- Closes the underside of a round floor robot and carries its battery.
- Datum (mm): floor z 0, x left, y rearward, origin under the drive axle's middle.
- Bears on a flat chassis floor at z 14.5, with 2.9 screws at (±54, −111), (±158, 35), (0, 50).
- Battery: 400 g, 135 × 38, centred at (0, −79.5), underside at z 13.
- Openings: wheels, x ±105 to ±146.5, y −44.5 to 39.5; roller, x ±101, y −30 to 31, with notches at x 70 to 81 forward to y −39.5 and at x ±8.7 back to y 39.5; caster, 47 across at (0, −129); side brush, 28 at (−107, −100.5); carpet sensor, 16 at (−44.5, −138), whose flange, 18 across, rests on it; four cliff windows, 22 × 7, at radius 159, ±15° and ±67.5° from ahead, whose flanges rest on it.
- The roller hangs in a tray, x −100 to 84.5, y ±33, underside z 17, which tips about an axis at y −44, z 19.5. When the robot is lifted it sags 3°, and its rear edge comes to rest on the cover at z 13. A guard clips on under the tray; its catch, at x −89 to −78.5, y 19 to 27, and its grip, at x ±8.5 by its rear edge, need room for a finger behind them.
- Keep within radius 166.8 ahead of y 16 and 175 behind, outside radius 68.5 round (±64.5, 105) and radius 67 round (−111, 105), where a wet pad swings, and above z 6; round the side brush also clear of its arms, which turn under the cover with their tops at z 6.2.
- Slides over rug edges and sills under up to 40 N; damp floors.
- 100,000 a year.

The cover is a wide, shallow tray with many openings, needed 100,000 times a year, so I mould it in ABS. Everything faces up or down, and a plain two-part mould makes it.

The floor is 2.5 mm thick with its underside at z 10. A rim about 2 mm wide runs up to z 14.5 round the outline and the openings, a little lower behind the roller. It stiffens the plate where the openings cut it, bears on the chassis and holds up the flanges of the windows and the carpet sensor. The right wheel's opening runs out into the room of the swinging pad for about 25 mm, and has no rim there. Beside this gap the plate hangs together by two strips, 4 and 5.5 mm wide, which the chassis backs against a push from below. Toward the nose the underside sweeps up to 13.7, so that it rides onto a rug's edge instead of catching it. Round the side brush it bulges down to z 7.

Four low ribs reach z 13 and carry the battery. The screw heads sit in pockets up to z 12.6. A head is 2.4 mm high, so it ends at 10.2, just inside the flat face. At x ±158 the underside already rises, and the heads stand about 0.3 mm proud of it. A recess 0.8 mm deep takes the rating label.

CAD program (FreeCAD, mm):

```python
"""Bottom cover."""

import math
import FreeCAD as App
import Part
from FreeCAD import Vector

DRAFT = 0.6
SKIN = 2.0
FLOOR = 2.5
RIB = 1.4
CLEAR = 3.2
BODY_R, COVER_R = 175, 166.5
SHOULDER_Y = 16
BELLY_Z = 10
FLOOR_Z = 14.5
FLOOR_TOP = FLOOR_Z + FLOOR
SILL_Z, RAMP_R, RAMP_Y = 13.7, 159, 8.5  # the belly ramps up to this height at the nose, and the bumper feels whatever is higher
COVER_SCREWS = [(54, -111), (-54, -111), (158, 35), (-158, 35), (0, 50)]
COVER_SCREW_Z = 12.6
LABEL = (-49, -82, 49, -44)
CATCH_RELIEF = (-96, 30, -77.5, 37)
CLIFF_R, CLIFF_BEARINGS, CLIFF_L, CLIFF_W = 159, [15, -15, 67.5, -67.5], 22, 7
CARPET = (-44.5, -138)
CARPET_D = 16
BATTERY_Y = -79.5
BATTERY_Z = 13
WHEEL_OPENING = [(105, -44.5, 4), (146.5, -44.5, 6), (146.5, -2, 30), (143, 22), (133, 22), (133, 39.5), (105, 39.5, 4)]
CASTER = (0, -129)
CASTER_POCKET = 47
ROLLER_OPENING = (-101, -30, 101, 31)
TRAY_PIVOT = (-44, 19.5)
SAG = -3
PLATE_X = 84.5
BRUSH = (-107, -100.5)
BRUSH_BOSS = (-98.5, -96)
BRUSH_HUB_D = 26.5
MOP_X = 64.5
MOP_Y = 105
RECESS_R = 68.5

ORIGIN = Vector(0, 0, 0)
UP = Vector(0, 0, 1)
BOTTOM_Z = 5  # below everything


def polar(r, angle, centre):
    return Vector(centre[0] + r * math.cos(math.radians(angle)), centre[1] + r * math.sin(math.radians(angle)), 0)


def heading(p, q):
    return math.degrees(math.atan2(q[1] - p[1], q[0] - p[0]))


def line(p, q):
    return Part.LineSegment(p, q).toShape()


def arc(p, q, r):
    return Part.Arc(p, q, r).toShape()


def circle(d, centre, more=0.0):
    return Part.Wire([Part.Circle(Vector(*centre, 0), UP, d / 2 + more).toShape()])


def outline(corners, r=0, more=0.0):
    """A polygon, grown by more; a corner is (x, y), rounded by r, or (x, y, its own radius)."""
    if sum(p[0] * q[1] - q[0] * p[1] for p, q in zip(corners, corners[1:] + corners[:1])) < 0:
        corners = corners[::-1]
    points = [Vector(c[0], c[1], 0) for c in corners]
    bends = []
    for i, c in enumerate(corners):
        p = points[i]
        u = (p - points[i - 1]).normalize()
        v = (points[(i + 1) % len(points)] - p).normalize()
        p = p + (u - v) * (more / u.cross(v).z)
        radius = c[2] if len(c) > 2 else r
        if radius:
            radius += more
            half = u.getAngle(v) / 2
            reach = radius * math.tan(half)
            middle = p + (v - u).normalize() * (radius / math.cos(half) - radius)
            bends.append((p - u * reach, middle, p + v * reach))
        else:
            bends.append((p, None, p))
    edges = []
    for (start, middle, end), following in zip(bends, bends[1:] + bends[:1]):
        if middle is not None:
            edges.append(arc(start, middle, end))
        edges.append(line(end, following[0]))
    return Part.Wire(edges)


def rect(x0, y0, x1, y1, r=0, more=0.0):
    return outline([(x0, y0), (x1, y0), (x1, y1), (x0, y1)], r, more)


def oblong(length, width, more=0.0):
    h, r = (length - width) / 2, width / 2 + more
    return Part.Wire([
        line(Vector(-h, -r, 0), Vector(h, -r, 0)),
        arc(Vector(h, -r, 0), Vector(h + r, 0, 0), Vector(h, r, 0)),
        line(Vector(h, r, 0), Vector(-h, r, 0)),
        arc(Vector(-h, r, 0), Vector(-h - r, 0, 0), Vector(-h, -r, 0)),
    ])


def prism(wire, z0, z1):
    return Part.Face(wire.translated(Vector(0, 0, z0))).extrude(Vector(0, 0, z1 - z0))


def drafted(section, z0, z1, lean=DRAFT, more=0.0):
    """Solids on the wires of section(more), from z0 to z1; they narrow by lean on their way."""
    if not lean:
        return [prism(wire, z0, z1) for wire in section(more)]
    inset = abs(z1 - z0) * math.tan(math.radians(lean))
    return [Part.makeLoft([a.translated(Vector(0, 0, z0)), b.translated(Vector(0, 0, z1))], True, True)
            for a, b in zip(section(more), section(more - inset))]


def revolved(profile, centre=(0, 0)):
    """A profile of (r, z) corners, turned about an upright axis."""
    face = Part.Face(outline(profile).rotated(ORIGIN, Vector(1, 0, 0), 90))
    return face.revolve(ORIGIN, UP, 360).translated(Vector(*centre, 0))


def across(corners, x0, x1):
    """A polygon of (y, z) corners, extruded along x."""
    points = [Vector(x0, y, z) for y, z in corners]
    return Part.Face(Part.makePolygon(points + points[:1])).extrude(Vector(x1 - x0, 0, 0))


def mop_recess(more=0.0):
    """Round the left pad it is closed by a wall; on the right it runs out to the rim."""
    r, cusp, left, right = RECESS_R + more, 9 - more, (MOP_X, MOP_Y), (-MOP_X, MOP_Y)
    tip = (0, MOP_Y - math.sqrt((RECESS_R + 9) ** 2 - MOP_X**2))
    meet, out, bend = heading(left, tip), polar(r, -26, left), (-105, MOP_Y + 40)
    corners = [polar(r + 40, -135, bend), Vector(-190, 200, 0), polar(130, 64, out), out]
    return [Part.Wire([
        arc(out, polar(r, -90, left), polar(r, meet, left)),
        arc(polar(r, meet, left), Vector(0, tip[1] + cusp, 0), polar(r, 180 - meet, right)),
        arc(polar(r, 180 - meet, right), polar(r, -60, right), polar(r, -90, right)),
        line(polar(r, -90, right), polar(r + 40, -90, bend)),
        arc(polar(r + 40, -90, bend), polar(r + 40, -110, bend), polar(r + 40, -135, bend)),
        *[line(p, q) for p, q in zip(corners, corners[1:])],
    ])]


def at_cliffs(more=0.0):
    window = oblong(CLIFF_L, CLIFF_W, more).translated(Vector(0, -CLIFF_R, 0))
    return [window.rotated(ORIGIN, UP, b) for b in CLIFF_BEARINGS]


def tray_ledges():
    """The room into which the roller's tray sags; it hangs on the ledges that this leaves when the robot is lifted."""
    ledge = [(v, FLOOR_TOP + (v - TRAY_PIVOT[0]) * math.tan(math.radians(SAG))) for v in (-33.4, 33.4)]
    return across([*ledge, (33.55, FLOOR_TOP), (-33.4, FLOOR_TOP)], ROLLER_OPENING[0], PLATE_X + 0.4)


def belly(raised=0.0):
    """The underside: flat, and sweeping up toward the rim."""
    slope, rim = (SILL_Z - BELLY_Z) / (COVER_R + RAMP_Y - RAMP_R), BODY_R + 2
    return revolved([(0, BELLY_Z + raised), (RAMP_R, BELLY_Z + raised, 60), (rim, BELLY_Z + slope * (rim - RAMP_R) + raised), (rim, 20), (0, 20)], (0, RAMP_Y))


def brush_boss(raised=0.0):
    return revolved([(0, 7 + raised), (24.5, 7 + raised, 12), (43, 15 + raised), (0, 15 + raised)], BRUSH_BOSS)


def cover_openings(more=0.0):
    x0, y0, x1, y1 = ROLLER_OPENING
    return [
        *[outline([(s * c[0], *c[1:]) for c in WHEEL_OPENING], 0, more) for s in (1, -1)],
        outline([(x0, y0, 3.5), (x1, y0, 3.5), (x1, y1), (x0, y1)], 0, more),
        rect(70, -39.5, 81, y0 + 2, 1.5, more),
        rect(-8.7, y1 - 2, 8.7, 39.5, 1.5, more),
        circle(CASTER_POCKET, CASTER, more),
        circle(CARPET_D, CARPET, more),
        circle(BRUSH_HUB_D + 1.5, BRUSH, more),
        *at_cliffs(more),
    ]


def cover_plan(inset=0.0, lean=0.0):
    """The cover's outline as a solid; it narrows by lean on its way down."""
    low = inset + (FLOOR_Z - BOTTOM_Z) * math.tan(math.radians(lean))
    # turned so that the seams fall in the mop recess
    front, back = [
        revolved([(0, BOTTOM_Z), (r - low, BOTTOM_Z), (r - inset, FLOOR_Z), (0, FLOOR_Z)]).rotated(ORIGIN, UP, 90)
        for r in (COVER_R, BODY_R - 0.2)
    ]
    behind = across([(SHOULDER_Y + low, BOTTOM_Z), (200, BOTTOM_Z), (200, FLOOR_Z), (SHOULDER_Y + inset, FLOOR_Z)], -200, 200)
    plan = front.fuse(back.common(behind)).removeSplitter()
    return plan.cut(drafted(mop_recess, FLOOR_Z, BOTTOM_Z, -lean, inset))


def cover_room():
    room = belly(FLOOR).fuse(brush_boss(FLOOR)).removeSplitter()
    room = room.common(cover_plan(SKIN))
    room = room.cut(drafted(cover_openings, FLOOR_Z, BOTTOM_Z, 0, 2.1))
    room = room.cut([Part.makeCylinder(9.6 / 2, FLOOR_Z - BOTTOM_Z, Vector(x, y, BOTTOM_Z)) for x, y in COVER_SCREWS])
    # the battery lies on these
    ribs = [Part.makeBox(RIB, 30, BATTERY_Z - BELLY_Z, Vector(x - RIB / 2, BATTERY_Y - 15, BELLY_Z)) for x in (-45, -15, 15, 45)]
    return room.cut(ribs).removeSplitter()


def make_bottom_cover():
    x0, y0, x1, y1 = LABEL
    cover = belly().fuse(brush_boss()).removeSplitter()
    cover = cover.common(cover_plan(0, DRAFT))
    cover = cover.cut(cover_room())
    cover = cover.cut(drafted(cover_openings, FLOOR_Z, BOTTOM_Z, -DRAFT)).removeSplitter()
    cover = cover.fuse(Part.makeBox(20, 1.5, 2, Vector(-10, 35.7, FLOOR_Z - 2))).removeSplitter()

    # a bezel round each cliff window, and a relief behind the guard's catch
    cx0, cy0, cx1, cy1 = CATCH_RELIEF
    cover = cover.cut(tray_ledges())
    cover = cover.cut(drafted(at_cliffs, FLOOR_Z - 1, BELLY_Z - 1, -22))
    cover = cover.cut(Part.makeBox(cx1 - cx0, cy1 - cy0, 1, Vector(cx0, cy0, BELLY_Z)))

    label = outline([(x0, y0 + 5), (x0 + 5, y0), (x1, y0, 3), (x1, y1, 3), (x0, y1, 3)])
    cover = cover.cut(prism(label, BELLY_Z, BELLY_Z + 0.8))

    depth = COVER_SCREW_Z - (BELLY_Z - 1)
    head_r = 6.4 / 2
    cover = cover.cut([
        Part.makeCone(head_r, head_r - depth * math.tan(math.radians(DRAFT)), depth, Vector(x, y, BELLY_Z - 1))
        for x, y in COVER_SCREWS
    ])
    cover = cover.cut([Part.makeCylinder(CLEAR / 2, FLOOR_Z - COVER_SCREW_Z, Vector(x, y, COVER_SCREW_Z)) for x, y in COVER_SCREWS])
    return cover.removeSplitter()


result = make_bottom_cover()
Part.show(result)
```
